One part roofs a toy quadcopter's battery bay and carries what lies above it. Datum: the body's centre, and the floor under the cell, z = 0; y points to the tail; mm.
- Cell: 34 wide, 10 high, y = -17 to 34.5, 34 g. It may swell by 1, slides in from the tail, and needs a stop 2.1 ahead of its nose for a foam bumper. Four ribs of the hull, at x = ±4.5 and ±12.5, end at y = -20.1 and reach up to z = 7; they can back that stop.
- Four bosses with tops at z = 11, at (±21.6, -15) and (±21.6, 27.5), for 1.7 screws.
- Flight board, 0.8 thick, underside at z = 19.3. It hangs in four rubber grommets at (±12, ±18.8): bore 3, flanges 5.4 x 1.1. Its 1.4 x 5 screws have 4.6 washer heads, which hold the grommets down.
- A battery plug, 14.2 x 10.2 x 5.2, lies crosswise at y = 27.6, behind the board, and must not slide under it.
- A slide switch at (23.3, -5), its back at z = 1.7, must be kept down.
- So must the door's 1.8 hinge pins, in open cradles at y = 37.1, z = -1.7, ending at x = ±21. The door on them, 36.5 wide and 1 thick, closes upright at y = 37.1 and must not swing further in.
- 100,000 a year.

So many things need holding down that one moulding should do it all: polypropylene, 0.7 mm thick with 0.8 mm ribs, on four screws. The roof's underside lies at z = 11, which gives the cell its 1 mm to swell.

Skirts keep the cell straight with 0.5 mm on each side, and flare toward the tail to lead it in. Two turned-up lips at the rear edge stop it catching there. A flat front wall at y = -19.1 backs the foam bumper, and in a nose-first crash leans on the hull's ribs. Two legs reach down to 0.1 mm above the hinge pins, and a rib to 0.05 mm above the switch, so neither needs screws. The roof's rear corners end 0.05 mm short of the closed door and keep it from swinging in.

Four posts carry the board. Each ends in a 3 mm spigot through its grommet, and the screw tightens on the spigot, not on the rubber. The spigot stops 0.25 mm short of the grommet's free height, so every grommet is squeezed alike. The plug lies on the roof behind the board, and a rib 3.5 mm high keeps it from sliding under. The rib leaves 4.1 mm below the board, too little for the 5.2 mm plug; a 2 mm rib would leave 5.6 mm, and the plug, once lifted onto it, would slip in. A 28 x 29 mm window saves mass.

CAD program (CadQuery, mm):

```python
"""Battery tray. Roof, sides and front wall of the battery bay. It carries the flight board and the cell's plug, and holds the switch and the door's pins down.
The floor under the cell, z = 0 in the brief, lies at z = 67.2 here (CELL_Z); x and y are the brief's."""

import math
import cadquery as cq

WALL, RIB = 0.7, 0.8  # polypropylene shells and tray, in a thin-wall impact copolymer
BORE_DRAFT = 0.6
SHELL_SCREW = dict(d=1.7, length=6, pilot=1.35, clear=1.9, boss=3.6, well=3.5)
SMALL_SCREW = dict(d=1.4, length=5, pilot=1.1, clear=1.6, boss=3.0, well=3.0)
BELLY_Z = 66.5
BAY_Z = 63.7
CELL_T = 10
CELL_W = 34
CELL_FRONT, CELL_Z, CELL_SWELL, CELL_GAP = -17, BELLY_Z + WALL, 1.0, 2.1  # the gap at each end holds 3 mm of foam
DOOR_Y = 37.1
DOOR_Z = 65.5
DOOR_T = 1.0
DOOR_PIN = 1.8
DOOR_PIN_X = 21
TRAY_Z, TRAY_X, TRAY_FRONT, TRAY_REAR, TRAY_SKIRT, TRAY_FLARE = CELL_Z + CELL_T + CELL_SWELL, 20.6, -21, 30.5, 72, 26
TRAY_WALL_Y, TRAY_WALL_Z = (CELL_FRONT - CELL_GAP - RIB, CELL_FRONT - CELL_GAP), 68  # the flat wall ahead of the cell
TRAY_WINDOW, TRAY_RAMP, TRAY_RAMP_X = (28, 29), (4.5, 1.8, 5), 13.8
TRAY_SCREWS = [(x, y) for x in (-21.6, 21.6) for y in (-15, 27.5)]
SWITCH_X, SWITCH_Y = 23.3, -5
SWITCH_L = 8.6
SWITCH_H = 4.5
SWITCH_Z = BAY_Z + WALL + SWITCH_H
BOARD_T = 0.8
BOARD_Z = 86.5
BOARD_TOP = BOARD_Z + BOARD_T
BOARD_SCREWS = [(x, y) for x in (-12, 12) for y in (-18.8, 18.8)]
DAMPER_T = 1.1
DAMPER_BORE = 3
DAMPER_SQUEEZE = 0.25
BOARD_POST = 4.2
SPIGOT_TOP = BOARD_TOP + DAMPER_T - DAMPER_SQUEEZE
XT30 = dict(pitch=5, width=10.2, height=5.2, length=10.7, plug=3.5, cup=(2.2, 3))  # XT30U, both halves on leads
XT30_Y = 27.6  # the mated pair lies across the tray, just inside the door


def spread(height):
    """How far a drafted face moves out over a height."""
    return abs(height) * math.tan(math.radians(BORE_DRAFT))


def block(xs, ys, z0, z1):
    """A block between two x and two y at z0, which widens toward z1 by its draft."""
    width, depth, more = abs(xs[1] - xs[0]), abs(ys[1] - ys[0]), spread(z1 - z0)
    return (
        cq.Workplane("XY", origin=(sum(xs) / 2, sum(ys) / 2, z0))
        .rect(width, depth)
        .workplane(offset=z1 - z0)
        .rect(width + 2 * more, depth + 2 * more)
        .loft(ruled=True)
    )


def across(width, middle=0.0):
    return middle - width / 2, middle + width / 2


def side_of(side, a, b):
    return side * a, side * b


def pilot(screw, z):
    """A pilot hole down from the face at z, with a lead-in for the screw."""
    depth = screw["length"] + 0.6
    bore = cq.Workplane("XY", origin=(0, 0, z - depth)).circle(screw["pilot"] / 2).extrude(depth + 0.05)
    lead_in = cq.Solid.makeCone(
        screw["d"] / 2 + 0.15, screw["pilot"] / 2 - 0.05, 0.4, cq.Vector(0, 0, z + 0.05), cq.Vector(0, 0, -1)
    )
    return bore.union(cq.Workplane(obj=lead_in))


def tray_ramp(side, below, above):
    """A turned-up lip that leads the cell in under the tray, between two heights over the tray's underside."""
    run, rise, width = TRAY_RAMP
    line = lambda up: [(TRAY_REAR - 0.5, TRAY_Z + up), (TRAY_REAR, TRAY_Z + up), (TRAY_REAR + run, TRAY_Z + rise + up)]
    return (
        cq.Workplane("YZ", origin=(side * TRAY_RAMP_X, 0, 0))
        .polyline(line(below) + line(above)[::-1])
        .close()
        .extrude(width / 2, both=True)
    )


top, skirt, stop = TRAY_Z + WALL, CELL_W / 2 + 0.5, DOOR_Y - DOOR_T / 2 - 0.05
leg_x, leg_y, switch_rib = (DOOR_PIN_X - 1.8, DOOR_PIN_X - 0.8), (DOOR_Y - 4.7, DOOR_Y + 0.7), SWITCH_X - 1.5

window = cq.Workplane("XY", origin=(0, 0, TRAY_Z)).rect(*TRAY_WINDOW).extrude(WALL).edges("|Z").fillet(3)
tray = (
    cq.Workplane("XY", origin=(0, 0, TRAY_Z))
    .moveTo(0, (TRAY_FRONT + stop) / 2)
    .rect(2 * TRAY_X, stop - TRAY_FRONT)
    .extrude(WALL)
    .pushPoints(TRAY_SCREWS)
    .circle(2.4)
    .extrude(WALL)
    .moveTo(switch_rib + RIB - 2, SWITCH_Y)
    .rect(4, SWITCH_L - 1.5)
    .extrude(WALL)
    .moveTo(0, TRAY_REAR + 10)
    .rect(2 * skirt + 0.2, 20)
    .cutBlind(WALL)
    .pushPoints(TRAY_SCREWS)
    .circle(SHELL_SCREW["clear"] / 2)
    .cutBlind(WALL)
    .cut(window)
)
for side in (-1, 1):
    tray = tray.union(tray_ramp(side, 0, WALL + 0.12))
tray = tray.union(block(across(2 * (skirt + RIB + 0.2)), TRAY_WALL_Y, TRAY_WALL_Z, top - 0.2))

# the skirts flare out to the legs over the door's pins
face = [(skirt, sum(TRAY_WALL_Y) / 2), (skirt, TRAY_FLARE), (leg_x[0] + 0.1, leg_y[0] + 0.2)]
outline = [(x + RIB, y) for x, y in face] + face[::-1]
skirt_height = top - 0.2 - TRAY_SKIRT
skirt_foot = cq.Wire.makePolygon([cq.Vector(x, y, TRAY_SKIRT) for x, y in outline], close=True)
skirt_head = skirt_foot.offset2D(spread(skirt_height), "intersection")[0].moved(cq.Location(cq.Vector(0, 0, skirt_height)))
skirts = cq.Workplane(obj=cq.Solid.makeLoft([skirt_foot, skirt_head], True)).mirror("YZ", union=True)
tray = tray.union(skirts)

for side in (-1, 1):
    tray = tray.union(block(side_of(side, *leg_x), leg_y, DOOR_Z + DOOR_PIN / 2 + 0.1, top))
tray = tray.union(block(across(RIB, switch_rib), across(6, SWITCH_Y), SWITCH_Z + 0.05, top - 0.2))
tray = tray.union(
    block(across(XT30["length"] + XT30["plug"]), across(RIB, XT30_Y - XT30["width"] / 2 - 0.7), top + 3.5, top - 0.2)
)  # keeps the plug from under the board: the gap over it is less than the plug's height

# Each post's spigot passes through a grommet, and the screw tightens on the spigot
seat = BOARD_Z - DAMPER_T
post = (
    cq.Workplane("XZ")
    .polyline(
        [
            (0, top - 0.2),
            (BOARD_POST / 2 + spread(seat - top + 0.2), top - 0.2),
            (BOARD_POST / 2, seat),
            (DAMPER_BORE / 2 + spread(SPIGOT_TOP - 0.25 - seat), seat),
            (DAMPER_BORE / 2, SPIGOT_TOP - 0.25),
            (DAMPER_BORE / 2 - 0.25, SPIGOT_TOP),
            (0, SPIGOT_TOP),
        ]
    )
    .close()
    .revolve(360, (0, 0, 0), (0, 1, 0))
    .cut(pilot(SMALL_SCREW, SPIGOT_TOP))
)
for x, y in BOARD_SCREWS:
    tray = tray.union(post.translate((x, y, 0)))

result = tray
```
